Position switches outside an air cylinder look for a ring magnet that travels with the piston. The piece that carries the magnet also completes the piston's length. Distances run along the rod from the piston's flat face.
- Rod: 7.97 mm diameter.
- Magnet: 15 x 10 x 3 mm, ferrite bonded in rubber, lying against the piston. It must not be clamped or shorted magnetically.
- Wire clip: 0.8 mm thick, in the rod at 4.92 mm. It takes up to 90 N of thrust.
- Bumper: a crown 12.4 mm across meets the end face, which must lie at 5.3 mm.
- Cylinder: 16 mm bore. Air comes in from the side near the end of the stroke and must reach the end face.
- Made 10,000 times a year, for -10 to 60 °C.

The magnet's rubber would creep under load and let the piston's length change, so no thrust may pass through it. A spigot of 9.8 mm fits inside the ring and butts against the piston. It is 3.2 mm long for a 3 mm magnet, so the magnet keeps 0.2 mm of play and the metal carries the 90 N.

Brass C360 does not short the field, and turns easily: spigot and bore in one chucking, then the clip's end.

Behind the magnet a flange of 14 mm, 2.1 mm thick, brings the length to 5.3 mm. It leaves 1 mm of gap to the bore, so air gets round to the end face.

That face is flat outside 10 mm, where the bumper meets it. Inside, a 45 degree cone, 1 mm deep, takes the wire clip and presses it into the rod's groove under thrust.

CAD program (CadQuery, mm):

```python
"""Magnet holder. The spigot carries the magnet and butts against the piston at z = 0."""

import cadquery as cq

TRAVEL = 15  # the piston's stroke
EDGE = 0.2  # broken edges
BODY_L = 60
SHAFT_NOMINAL = 8
END_RING_LAND = 1.2
END_RING_T = 1
PLATE_T = 0.8
COVER_L = 9.2
BUMPER_T = 2.5
PISTON_SKIRT_D = 14
PISTON_HEAD_L = 5
MAGNET_SEAT_D = 9.8
MAGNET_SEAT_L = 3.2
CLIP_CONE = 1  # x 45 degrees: the thrust presses the clip into its groove
END_X = BODY_L / 2
END_RING_X = END_X - END_RING_LAND - END_RING_T
PLATE_X = END_RING_X - PLATE_T
COVER_X = PLATE_X - COVER_L
PISTON_HALF = COVER_X - BUMPER_T - TRAVEL / 2
CLIP_CONE_D = SHAFT_NOMINAL + 2 * CLIP_CONE


def half_section(steps):
    """The sketch to revolve about an axis, through corners given as (diameter, place along the axis)."""
    return cq.Workplane("XZ").polyline([(d / 2, at) for d, at in steps]).close()


end = PISTON_HALF - PISTON_HEAD_L / 2
holder = half_section([
    (SHAFT_NOMINAL, EDGE), (SHAFT_NOMINAL + 2 * EDGE, 0), (MAGNET_SEAT_D - 2 * EDGE, 0), (MAGNET_SEAT_D, EDGE), (MAGNET_SEAT_D, MAGNET_SEAT_L),
    (PISTON_SKIRT_D, MAGNET_SEAT_L), (PISTON_SKIRT_D, end - EDGE), (PISTON_SKIRT_D - 2 * EDGE, end),
    (CLIP_CONE_D, end), (SHAFT_NOMINAL, end - CLIP_CONE)]).revolve(360, (0, 0, 0), (0, 1, 0))

result = holder
```
